Two 27 kg batteries stand side by side in a robot's hull, and this part keeps the pair in place on slopes of 25° and should the robot roll over, when 530 N hang on it. From the hull's floor and centre line: the pair is 344 mm wide and its top is at 213 mm; M8 threads in 10 mm high blocks are at 188 mm to each side. Soft packing goes between, 3 mm at each side and 5.4 on top. Terminals stand 115 mm before and behind the pair's middle. It has to go in from above, through an opening 400 mm wide. The air may be damp and hold traces of acid. 60 a year.

A hat-shaped strap over both batteries needs two screws and comes out upward in one piece. It is cut from 2 mm S235, folded four times and zinc plated against the damp.

Inside it is 350 wide and, from its feet, 208.4 high, which leaves just the room given for packing. The feet end at 199 to each side, 1 mm clear of the opening, and have 9 mm holes. At 40 wide it passes well between the terminals.

Upside down, each leg carries 265 N. Its foot bends over the 12 mm to the screw: 3.2 N·m on the 31 x 2 that the hole leaves there is 154 MPa, two thirds of yield. The long top is too thin to stay straight then. It bows and pulls like a band, with its legs leaning on the batteries. I accept that for a rare case.

The part in build123d (millimetres):

```python
"""Battery strap. Its feet stand on z = 0, the top of the threaded blocks, 10 above the hull's floor."""

from build123d import *

CUT = Mode.SUBTRACT
SIDES = (1, -1)  # right, left
CLEAR = {3: 3.4, 4: 4.5, 5: 5.5, 6: 6.6, 8: 9, 10: 11, 12: 13.5, 16: 18}  # ISO 273, medium, except M16, which has 17.5 there
RIM_X = 200
NUT_PLATE = (40, 24, 10)
BATTERY = (169, 306, 210)
BATTERY_GAP = 6
MAT_T = 3
BATTERY_X = (BATTERY[0] + BATTERY_GAP) / 2
PACKED = 5.4
STRAP_T = 2
STRAP_W = 40
STRAP_SCREW_X = 188
STRAP_X = BATTERY_X + BATTERY[0] / 2 + 3


def across(axis, at):
    """The sketch plane square to an axis: its coordinates are (y, z), (x, z) or (x, y)."""
    return {"x": Plane.YZ.offset(at), "y": Plane.XZ.offset(-at), "z": Plane.XY.offset(at)}[axis]


def outline(corners, plane):
    """A sketch through corners (a, b), or (a, b, radius) where they are rounded."""
    with BuildSketch(plane) as sketch:
        with BuildLine():
            Polyline(*[p[:2] for p in corners], close=True)
        make_face()
        for a, b, radius in (p for p in corners if len(p) == 3 and p[2]):
            fillet(sketch.vertices().sort_by_distance((a, b, 0))[0], radius)
    return sketch.sketch


def folded(face, thickness, radius):
    """The section of a bent sheet: one of its faces runs through the given corners, and the metal lies to the left."""
    ways = [(Vector(b) - Vector(a)).normalized() for a, b in zip(face, face[1:])]
    near, far = [], []
    for corner, a, b in zip(face, [ways[0], *ways], [*ways, ways[-1]]):
        shifted = Vector(corner) + Vector(-a.Y - b.Y, a.X + b.X) * (thickness / (1 + a.dot(b)))
        turn = a.cross(b).Z
        bend = abs(turn) > 1e-6
        near.append((*corner, bend * (radius + thickness * (turn > 0))))
        far.append((shifted.X, shifted.Y, bend * (radius + thickness * (turn < 0))))
    return near + far[::-1]


def prism(axis, start, end, corners, mode=Mode.ADD):
    """An outline extruded along an axis."""
    extrude(outline(corners, across(axis, start)), amount=end - start, dir=[float(axis == k) for k in "xyz"], mode=mode)


def rods(axis, start, end, d, spots=((0, 0),), mode=Mode.ADD):
    """Cylinders along an axis."""
    with BuildSketch(across(axis, start)) as sketch:
        with Locations(*spots):
            Circle(d / 2)
    extrude(sketch.sketch, amount=end - start, dir=[float(axis == k) for k in "xyz"], mode=mode)


def holes(axis, start, end, d, spots=((0, 0),)):
    rods(axis, start, end, d, spots, CUT)


x, top = STRAP_X, MAT_T + BATTERY[2] + PACKED - NUT_PLATE[2]
with BuildPart() as strap:
    prism("y", -STRAP_W / 2, STRAP_W / 2, folded([(1 - RIM_X, 0), (-x, 0), (-x, top), (x, top), (x, 0), (RIM_X - 1, 0)], STRAP_T, STRAP_T))
    holes("z", 0, STRAP_T, CLEAR[8], [(s * STRAP_SCREW_X, 0) for s in SIDES])

result = strap.part
```
